The controls of a driverless truck, about 3 kg, sit above its steering gear. Design their carrier. Datum: the steering axis, x forward, y left.

- Four M5 pillars, 35 mm high, stand on the deck at x −76 and 40, y ±121.
- The gear has 102 mm radius and its top is 16 mm above the deck. Fingers must not reach it from the sides. Its pinion, 44 mm across and level with it, turns at x 74, y 95.
- Lifting links and their pins move beyond y ±139. Their cross tube, 42 mm thick, runs from side to side at x 75, its middle 41 mm above the deck.
- The body's rear wall has its front face at x −104.
- M4 units: controller at x −83 and −23, y −47 and 75; relay at x −68 and 28, y 106; scanner bracket at x 34, y ±48.
- M3 board pillars: x −65 and 27, y −116 and −60.
- Cover posts, M4 from below: x 18, y ±20.
- Two 16 mm sockets at x 2, y ±26; a cable bush for a 20 mm hole at x −80, y −103.
- The gear's ten screws, on 48.5 mm radius, must come out with everything in place.
- 200 a year.

One bent sheet can be the shelf and most of the guard. The tray is 150 x 268 mm, which keeps it 5 mm from the links' pins on each side. Its left and right edges are bent down 33 mm below the underside. On 35 mm pillars that leaves a 2 mm gap over the deck, too small for a finger.

The tray alone does not guard the whole gear. It has to end at x 50, 4 mm short of the cross tube, but the gear reaches x 102 and meshes with its pinion at x 61, y 79. With the truck's cover off, a finger could get in ahead of the skirts and be drawn into the teeth. So I ask the deck's designer for a second guard of 2 mm S235, zinc-plated and screwed to the deck: a front wall 40 mm high with its inner face at x 104, and sides at y ±130 that run back under the tube and end 2 mm from the skirts. The sides are 40 mm high ahead of the tube and 30 mm behind it, with a round notch of 23 mm radius between, open at the top, that clears the tube by 2 mm. Lower sides would leave a finger's way in beside the round tube, close to the pinion. The wall leaves an 8 mm slot beside the tube, and the gear lies 24 mm below its edge. Behind the tube a gap of about 7 mm is left above each side, over 20 mm from the teeth.

Two feet, 16 mm wide and bent forward from the wall to x 120, take an M4 x 10 button-head screw each. Their M4 threads go right through the deck at x 114, y ±50. The guard goes on after the pinion and before the tube, which is then lowered into its notches; the tray follows. It has to be a piece of its own, since a tray with sides under the tube could not be lifted off past it. Without that guard fingers still reach the teeth ahead of the skirts, so the truck must not run until it is fitted. The model below is the tray alone.

I choose 4 mm S235 because M4 and M3 threads can then be cut straight into the sheet. An M4 screw gets more than five turns, and no loose nuts are needed under a tray that hides its own underside.

Ten access holes would crowd the units. Two 12 mm holes at y ±48.5 are enough: the gear is steered in steps of 36°, and its screws come under the holes pair by pair.

The blank is laser-cut and its skirts bent, then the holes are drilled and tapped in a jig so that they sit true to the bends. Zinc plating keeps the threads usable, where paint would fill them.

The model, in build123d:

```python
"""Tray."""

import math
from functools import cache
from build123d import *

def plus(a, b):
    return (a[0] + b[0], a[1] + b[1])


POST_AT = (128, 20)
DECK_HALF = 134
STEER_X = 110
SLEW_INNER = 97
COIL_R = 26
COIL_SOCKET_ANGLE = 85
DECK_CABLE = (30, -103, 14)  # x, y, diameter
TRAY_X = (10, 160)
TRAY_T = 4
TRAY_SKIRT = 33
TRAY_POSTS = ((34, -121), (34, 121), (150, -121), (150, 121))
GROMMET = (16, 20, 24, 2)  # bore, hole, flange, its thickness
KEY_HOLE = 12  # steered to 90, 54, 18, -18 and -54 degrees, the gear's screws come under two holes in the tray, pair by pair
WHEEL_SOCKET = (16, 13, 17, 15)
CONTROLLER_AT, CONTROLLER, RELAY_AT, RELAY = (57, 14), (86, 110, 45), (90, 106), (84, 45, 72)
BOARD_AT = (91, -88)
BOARD_HOLES = (92, 56)
MAST_SCREW = (144, 48)
EAR = 12
CLEAR = {3: 3.4, 4: 4.5, 5: 5.5, 6: 6.6, 8: 9}
SIDES = (-1, 1)


def outline(*corners):
    """A face through corners (x, y) or (x, y, radius)."""
    points, edges, stops = [Vector(*c[:2]) for c in corners], [], []
    for k, corner in enumerate(corners):
        p = points[k]
        a, b = (points[k - 1] - p).normalized(), (points[(k + 1) % len(points)] - p).normalized()
        r, half = (corner[2] if len(corner) > 2 else 0), math.radians(a.get_angle(b)) / 2
        run = r / math.tan(half) if r else 0
        stops.append((p + a * run, p + (a + b).normalized() * (r / math.sin(half) - r) if r else None, p + b * run))
    for k, (start, middle, end) in enumerate(stops):
        if (start - stops[k - 1][2]).length > 1e-6:
            edges.append(Edge.make_line(stops[k - 1][2], start))
        if middle is not None:
            edges.append(Edge.make_three_point_arc(start, middle, end))
    face = Face(Wire(edges))
    return face if face.normal_at().Z > 0 else -face


def strip(t, r, *path):
    """The section of bent sheet: one face follows the path, the metal lies to its left. A corner may name its own inside radius."""
    points = [Vector(*p[:2]) for p in path]
    ways = [(b - a).normalized() for a, b in zip(points, points[1:])]
    near, far = [], []
    for k, p in enumerate(points):
        a, b = ways[max(k - 1, 0)], ways[min(k, len(ways) - 1)]
        q = p + Vector(-(a + b).Y, (a + b).X) * (t / (1 + a.dot(b)))
        inside = path[k][2] if len(path[k]) > 2 else r
        radii = (0, 0) if k in (0, len(ways)) else (inside + t, inside) if a.cross(b).Z > 0 else (inside, inside + t)
        near.append((p.X, p.Y, radii[0]))
        far.append((q.X, q.Y, radii[1]))
    return outline(*near, *far[::-1])


def grid_of(dx, dy):
    return [(i * dx / 2, j * dy / 2) for i in SIDES for j in SIDES]


def polar(r, angle):
    return (r * math.cos(math.radians(angle)), r * math.sin(math.radians(angle)))


CONTROLLER_SCREWS = [plus(CONTROLLER_AT, p) for p in grid_of(CONTROLLER[0] - 26, CONTROLLER[1] + EAR)]
RELAY_SCREWS = [plus(RELAY_AT, (s * (RELAY[0] + EAR) / 2, 0)) for s in SIDES]
WHEEL_SOCKETS = [plus((STEER_X, 0), polar(COIL_R, s * COIL_SOCKET_ANGLE)) for s in SIDES]
BOARD_SCREWS = [plus(BOARD_AT, p) for p in grid_of(*BOARD_HOLES)]
MAST_SCREWS = [(MAST_SCREW[0], s * MAST_SCREW[1]) for s in SIDES]
TRAY_THREADS = [(*p, 4) for p in CONTROLLER_SCREWS + RELAY_SCREWS + MAST_SCREWS] + [(*p, 3) for p in BOARD_SCREWS]
TRAY_OPENINGS = [(*DECK_CABLE[:2], GROMMET[1]), *[(*p, WHEEL_SOCKET[0] + 0.3) for p in WHEEL_SOCKETS], *[(STEER_X, s * SLEW_INNER / 2, KEY_HOLE) for s in SIDES]]


@cache
def make_tray():
    """Its skirts guard the steering gear's sides as far as they run; a guard on the deck, a piece of its own, does the rest. x = 0 lies 110 behind the steering axis, and z = 0 is the tray's underside."""
    with BuildPart() as tray:
        with BuildSketch(Plane.YZ.offset(TRAY_X[0])):
            add(strip(TRAY_T, TRAY_T, (DECK_HALF, -TRAY_SKIRT), (DECK_HALF, TRAY_T), (-DECK_HALF, TRAY_T), (-DECK_HALF, -TRAY_SKIRT)))
        extrude(amount=TRAY_X[1] - TRAY_X[0])
        with BuildSketch():
            for x, y, d in [*TRAY_THREADS, *TRAY_OPENINGS, *[(*p, CLEAR[5]) for p in TRAY_POSTS], *[(POST_AT[0], s * POST_AT[1], CLEAR[4]) for s in SIDES]]:
                with Locations((x, y)):
                    Circle(d / 2)
        extrude(amount=TRAY_T, mode=Mode.SUBTRACT)
    return tray.part


result = make_tray()
```
